Please draw the rear cover for a robot's servo motor. It shuts in the brake and the encoder and holds the two cable sockets. A robot has three, which makes 120 a year, and we won't pay for a mould.

Datum: the shoulder of the motor's rear shield. From it rises a spigot, 150 mm across and 10 high, with an M4 thread on each of two opposite sides, 5 mm up. The brake is 120 mm across and ends at 42; the encoder ends at 60.

The sockets have threads M20 and M16, 8 mm long, with 3 mm nuts 24 and 19 mm across flats. Their plugs are 27 and 16 mm across. Both belong on one side, square to the M4 screws.

The motor's mounting screws are driven past the cover, so keep it within 190 mm diameter. It sees damp, wiping and an occasional knock.

With no mould to pay for, I print it in nylon powder, which takes knocks and lets the hollow and all the holes come out finished.

The sockets need flat faces, so the cover is an octagon, 162 mm across flats. Its corners reach 175 mm diameter, inside the limit. Walls and end are 4 mm: with a 3 mm nut that uses 7 of the sockets' 8 mm of thread.

The height follows from the nuts. The M20 socket sits 25 mm up, where its nut just clears the spigot. The M16 socket sits at 60, which leaves about 13 mm between the plugs. Its nut then needs room up to 71, so the inside ends at 72 and the outside at 76. That also leaves 12 mm over the encoder.

At the mouth a round bore of 150.6 mm slips over the spigot, and two M4 screws go in from the sides. That leaves a gap of 0.3 mm all round, and by it and the screw holes damp would creep to the brake and the encoder. So the cover is fitted on a 2 mm bead of neutral-cure silicone, laid on the shoulder close round the spigot, with a dab under each screw's head. The acid-cure kind would corrode the copper and steel inside. Give the bead a day to cure before the motor is wiped, and lay a fresh one whenever the cover has been off.

The part in FreeCAD (millimetres):

```python
"""Arm motor cover. z = 0 is the motor's mounting face; the rear shield's shoulder, where the cover's mouth stands, is at z = 184."""

import math
import FreeCAD as App
import Part
from FreeCAD import Vector

CLEARANCE = {3: 3.4, 4: 4.5, 5: 5.5, 6: 6.6, 8: 9, 10: 11, 12: 13.5, 16: 17.5, 20: 22}
BIG_SERVO = {"spigot": 150, "stack": 120, "heads": 8}
SHIELD = 18
LIP = 6
WINDING_GAP = 3
REAR_SHIELD = 22
MOTOR_COVER = 76


def octagon(half, radius, z, height):
    """An upright octagonal prism with rounded corners, standing at z."""
    flat = half * math.tan(math.pi / 8)
    corners = [(half, -flat), (half, flat), (flat, half), (-flat, half), (-half, flat), (-half, -flat), (-flat, -half), (flat, -half)]
    points = [Vector(x, y, z) for x, y in corners]
    prism = Part.Face(Part.makePolygon(points + points[:1])).extrude(Vector(0, 0, height))
    upright = [e for e in prism.Edges if e.BoundBox.ZLength > height / 2]
    return prism.makeFillet(radius, upright)


def stack_ends(s):
    start = SHIELD + LIP + WINDING_GAP + s["heads"]
    return start, start + s["stack"]


def housing_end(s):
    return stack_ends(s)[1] + s["heads"] + WINDING_GAP + LIP


def cover_spots(s, across):
    """On two flats of the cover, level with the rear shield's pilot."""
    return [Vector(0, side * across / 2, housing_end(s) + REAR_SHIELD - 5) for side in (1, -1)]


def socket_spots(s):
    """For power and brake, and for the encoder."""
    return [Vector(s["spigot"] / 2 + 6, 0, housing_end(s) + z) for z in (37, 72)]


s = BIG_SERVO

z, half = housing_end(s) + 12, s["spigot"] / 2 + 6
part = octagon(half, 6, z, MOTOR_COVER)
top = [e for e in part.Edges if e.BoundBox.ZMin > z + MOTOR_COVER - 0.01]
part = part.makeChamfer(3, top)

# slips over the spigot; silicone on the shoulder seals it when it is fitted
part = part.cut(Part.makeCylinder((s["spigot"] + 0.6) / 2, REAR_SHIELD - 12, Vector(0, 0, z)))
part = part.cut(octagon(half - 4, 2, z + REAR_SHIELD - 12, MOTOR_COVER - REAR_SHIELD + 8))

for spot in cover_spots(s, 2 * half):
    inward = Vector(0, -1 if spot.y > 0 else 1, 0)
    part = part.cut(Part.makeCylinder(CLEARANCE[4] / 2, 8, spot, inward))
for spot, thread in zip(socket_spots(s), (20, 16)):
    part = part.cut(Part.makeCylinder((thread + 0.5) / 2, 5, spot, Vector(-1, 0, 0)))

result = part
Part.show(result)
```
